An electrolytic capacitor, 8 mm across and 12 long, has to be held beside the boards of a racing-sized drone. Its axis runs across the aircraft at y = 4.2 and 6.5 mm above the deck, from x = 8 to 20, measured from the centre. Two 4 mm metal posts stand at (21.2, ±12.65) and are free from above; nothing else may be drilled. Nut heads 1.2 mm high lie on the deck between them. Three boards must be cleared: the rear one reaches out to x = 15 and forward to y = 10.4, 3.7 mm above the deck; the front one out to x = 16.5 and back to y = -8.9, 4.6 mm up; the third passes overhead, out to x = 15, 17.5 mm up. A small bracket will stand on top of this piece at the front post, 5.5 mm above the deck. Its tab, 1 x 1.8 mm, reaches down to 2.9 mm at (18.6, -7.9) and has to be kept from turning. The part sees vibration, damp and 70 °C in a parked car. Yearly need: 300.

With only two posts to hold on to, I use two sleeves joined by a web, with a ring for the capacitor between them. PA12, sintered with the sleeves upright, is tough enough to be pushed on without splitting.

The sleeves are reamed to 3.96 mm, to grip the 4 mm posts; whether they still do when warm and damp is to be tested. Only a short land at each end touches; the bore between is relieved to 4.3 mm, which limits the push. They are 5.5 mm high, the level where the bracket stands, and rest on the deck.

The web starts 1.4 mm up, 0.2 mm clear of the nuts. The ring is 4.5 mm long with a 1 mm wall, and its bore leaves 0.15 mm round the capacitor for elastic glue. A slot of 1.2 x 2.2 mm in the web takes the bracket's tab.

The model, in build123d:

```python
"""Capacitor holder. Slides over both left standoffs, down to the deck, and carries the capacitor."""

from math import acos, sin, tan
from build123d import *

HEAD_H = 2
BOTTOM_T = 1.5
ARM_T = 4
MIDDLE_T = 2
BOTTOM_Z = HEAD_H
ARM_Z = BOTTOM_Z + BOTTOM_T
MIDDLE_Z = ARM_Z + ARM_T
DECK_Z = MIDDLE_Z + MIDDLE_T
NUT_H = 1.2
PLAY = 0.2
GLUE_LINE = 0.15
SLEEVE_BORE, SLEEVE_RELIEF, SLEEVE_LAND, SLEEVE_LEAD = 3.96, 4.3, 1.8, 0.4
STACK = 25.5
STACK_Y = 25.4
POST_X, POST_Y = 21.2, STACK_Y - STACK / 2
SIDES = (1, -1)
MID_POSTS = [(s * POST_X, e * POST_Y) for s in SIDES for e in SIDES]
MAIN_W = 30
CAP_D, CAP_L, CAP_AT = 8, 12, (8, 4.2, 16)
SLEEVE_D, SLEEVE_H, WEB_H = 6, 5.5, 4.3
MIC_KEY, MIC_KEY_AT = (1, 1.8, 1.4), (18.6, -7.9)  # clocks the microphone's bracket in the capacitor's holder
UP = (Align.CENTER, Align.CENTER, Align.MIN)
DOWN = (Align.CENTER, Align.CENTER, Align.MAX)


def outline(corners):
    """A face within (x, y, radius) corners."""
    bends = []
    for before, (x, y, radius), after in zip(corners[-1:] + corners[:-1], corners, corners[1:] + corners[:1]):
        tip = Vector(x, y)
        a, b = (Vector(*before[:2]) - tip).normalized(), (Vector(*after[:2]) - tip).normalized()
        half = acos(max(-1, a.dot(b))) / 2
        run = radius / tan(half)
        bends.append((tip + a * run, tip + (a + b).normalized() * (radius / sin(half) - radius), tip + b * run) if radius else (tip, None, tip))
    with BuildSketch() as sketch:
        with BuildLine():
            for (start, middle, end), following in zip(bends, bends[1:] + bends[:1]):
                if middle is not None:
                    ThreePointArc(start, middle, end)
                Line(end, following[0])
        make_face()
    face = sketch.face()
    return face if face.normal_at().Z > 0 else -face


def lathe(points):
    """The half section (radius, height) of a round piece."""
    with BuildSketch(Plane.XZ) as sketch:
        Polygon(*points, align=None)
    return sketch.sketch


def sideways(side, x, y, z):
    return Location((side * x, y, z), (0, side * 90, 0))


def sleeve_core(length, bore=SLEEVE_BORE):
    """What a sleeve's bore takes away, from its lower mouth up."""
    land, relief, taper = bore / 2, SLEEVE_RELIEF / 2, 0.3
    with BuildPart() as core:
        revolve(lathe([(0, 0), (land + SLEEVE_LEAD, 0), (land, SLEEVE_LEAD), (land, SLEEVE_LAND), (relief, SLEEVE_LAND + taper), (relief, length - SLEEVE_LAND - taper),
                       (land, length - SLEEVE_LAND), (land, length), (0, length)]))
    return core.part


posts, low, wall, inner, outer = MID_POSTS[:2], NUT_H + PLAY, 1, MAIN_W / 2 + 0.5, 20
cap_y, cap_z, ring = CAP_AT[1], CAP_AT[2] - DECK_Z, CAP_D / 2 + GLUE_LINE + wall
with BuildPart() as holder:
    with Locations(posts):
        Cylinder(SLEEVE_D / 2, SLEEVE_H, align=UP)
    with BuildSketch(Plane.XY.offset(low)):
        add(outline([(inner, -7, 0), (POST_X - 2, -POST_Y, 0), (POST_X + 1, -POST_Y + 2, 0), (outer + 0.4, -6, 0), (outer, 8, 0), (POST_X + 1, POST_Y - 2, 0), (POST_X - 2, POST_Y + 1, 0), (inner, 9, 0)]))
    extrude(amount=WEB_H - low)
    with BuildSketch(Plane.XY.offset(low)):
        add(outline([(inner, 8, 0), (outer, 8, 0), (POST_X + 1, POST_Y - 2, 0), (POST_X - 1.4, POST_Y + 2, 0), (inner, POST_Y - 1, 0)]))
    extrude(amount=SLEEVE_H - low)
    with BuildSketch(Plane.YZ.offset(inner)):
        with Locations((cap_y, low)):
            Rectangle(2 * ring, cap_z - low, align=(Align.CENTER, Align.MIN))
        with Locations((cap_y, cap_z)):
            Circle(ring)
    extrude(amount=outer - inner)
    with Locations(sideways(1, outer + 1, cap_y, cap_z)):
        Cylinder(CAP_D / 2 + GLUE_LINE, CAP_L, align=DOWN, mode=Mode.SUBTRACT)
    with Locations((*MIC_KEY_AT, WEB_H)):
        Box(MIC_KEY[0] + PLAY, MIC_KEY[1] + 2 * PLAY, MIC_KEY[2] + PLAY, align=DOWN, mode=Mode.SUBTRACT)
    with Locations(posts):
        add(sleeve_core(SLEEVE_H), mode=Mode.SUBTRACT)

result = holder.part
```
